The nose of a toy battle rover carries a rubber belt on rollers. One roller hangs on an upright wall of bricks, and this piece is the wall's lowest course.

Datum: the middle of its underside.
- Below are two separate pieces that butt together at the middle. Each offers two studs, so there are four in one row, 8 mm apart, 4.8 across and 1.7 high. This piece must tie the two together.
- The next course has standard sockets on the same four places and must sit 9.6 mm up.
- Moving rollers pass just in front, so depth is limited to 8 mm. The length may be 32 mm.
- A blocked belt pulls the roller down with about 4 N, 11.4 mm ahead of this piece's mid-plane.
- It must come apart by hand. 20,000 a year.

The awkward load is the roller's overhang. It tips the wall about this brick's front lower edge, 3.9 mm ahead of the studs' row: 4 × (11.4 − 3.9) / 3.9 = 7.7 N, or about 2 N on each of four studs. Stud friction should hold that, but with little to spare, so the grip has to be tested.

A single brick across all four studs ties the two pieces below. It is ABS, 31.8 × 7.8 mm, with walls of 1.5 mm. Three 3.22 mm pins stand between the studs, because a single row leaves no room for tubes. Walls and pins press on each stud by 0.01 mm a side over the lowest 2.1 mm, where they are straight. Above that they lean, so that the deep core draws.

The roof is 1.1 mm thick and carries four solid studs. The gate sits on top of a stud, where its scar stays off the gripping faces.

The part in build123d (millimetres):

```python
"""Wall brick."""

import math
from build123d import *

PITCH = 8
PLATE = 3.2
BRICK = 3 * PLATE
GAP = 0.1  # each side face stands back from the grid
STUD_D, STUD_H, STUD_BORE, STUD_EDGE = 4.8, 1.7, 3, 0.2
STUD_GRIP = 0.01  # interference a side: a stud holds with a few newtons; these faces are tooled to 0.005, as on all such bricks
ROOF, INSIDE_R, ROOT_R = 1.1, 0.3, 0.4
SEAT = PLATE - ROOF  # straight height of the faces that grip a stud
DRAFT = 0.5
SLOPE = math.tan(math.radians(DRAFT))
TUBE_D = PITCH * math.sqrt(2) - STUD_D + 2 * STUD_GRIP
TUBE_BORE = 4.6
UNDER_PIN_D = PITCH - STUD_D + 2 * STUD_GRIP
BASE_RIB_W = 0.7


def spun(*points):
    """A solid of revolution about z from (radius, z) points."""
    with BuildPart() as solid:
        with BuildSketch(Plane.XZ):
            Polygon(*points, align=None)
        revolve(axis=Axis.Z)
    return solid.part


def drafted(length, width, z0, z1, radius=0):
    """A block that narrows upward by the draft."""
    with BuildPart() as solid:
        with BuildSketch(Plane.XY.offset(z0)):
            RectangleRounded(length, width, radius) if radius else Rectangle(length, width)
        extrude(amount=z1 - z0, taper=DRAFT)
    return solid.part


def stud(hollow=False):
    r, bore = STUD_D / 2, STUD_BORE / 2 if hollow else 0
    return spun((bore, 0), (r, 0), (r, STUD_H - STUD_EDGE), (r - STUD_EDGE, STUD_H), (bore, STUD_H))


def grid(nx, ny, z=0):
    return [((i - (nx - 1) / 2) * PITCH, (j - (ny - 1) / 2) * PITCH, z) for i in range(nx) for j in range(ny)]


def clutch(height, tube):
    """The tube or pin between studs under a brick: straight where it grips, drafted above."""
    r, bore = (TUBE_D if tube else UNDER_PIN_D) / 2, TUBE_BORE / 2 * tube
    upper = [(r + 2 * SLOPE * (height - SEAT), height)] if height > SEAT else []
    return spun((bore, 0), (r - STUD_EDGE, 0), (r, STUD_EDGE), (r, SEAT), *upper, (bore - 2 * SLOPE * height * tube, height))


def underside(nx, ny, height, radius=2 * INSIDE_R, rib=0):
    """The room under a brick, whose walls, tubes and pins grip the studs below. With rib, the walls stand back so far and grip by ribs."""
    length, width = ((n - 1) * PITCH + STUD_D - 2 * STUD_GRIP + 2 * rib for n in (nx, ny))
    depth = max(round(height - ROOF, 3), SEAT)
    upper = drafted(length, width, SEAT, depth, radius) if depth > SEAT else None
    grip = clutch(depth, ny > 1)
    with BuildPart() as room:
        with BuildSketch():
            RectangleRounded(length, width, radius)
        extrude(amount=SEAT)
        if upper:
            add(upper)
        fillet(room.edges().group_by(Axis.Z)[-1], INSIDE_R)
        with Locations(*grid(nx - 1, max(ny - 1, 1))):
            add(grip, mode=Mode.SUBTRACT)
        if upper and ny > 1:
            fillet([edge for face in room.faces().group_by(Axis.Z)[-1] for edge in face.edges() if edge.is_closed], ROOT_R)
        if rib:
            with BuildSketch():
                with GridLocations(PITCH, width, nx, 2):
                    Rectangle(BASE_RIB_W, 2 * rib)
                with GridLocations(length, PITCH, 2, ny):
                    Rectangle(2 * rib, BASE_RIB_W)
            extrude(amount=depth, mode=Mode.SUBTRACT)
    return room.part


nx = 4
ny = 1
height = BRICK

body, room, knob = drafted(nx * PITCH - 2 * GAP, ny * PITCH - 2 * GAP, 0, height), underside(nx, ny, height), stud()
with BuildPart() as piece:
    add(body)
    add(room, mode=Mode.SUBTRACT)
    with Locations(*grid(nx, ny, height)):
        add(knob)

result = piece.part
```
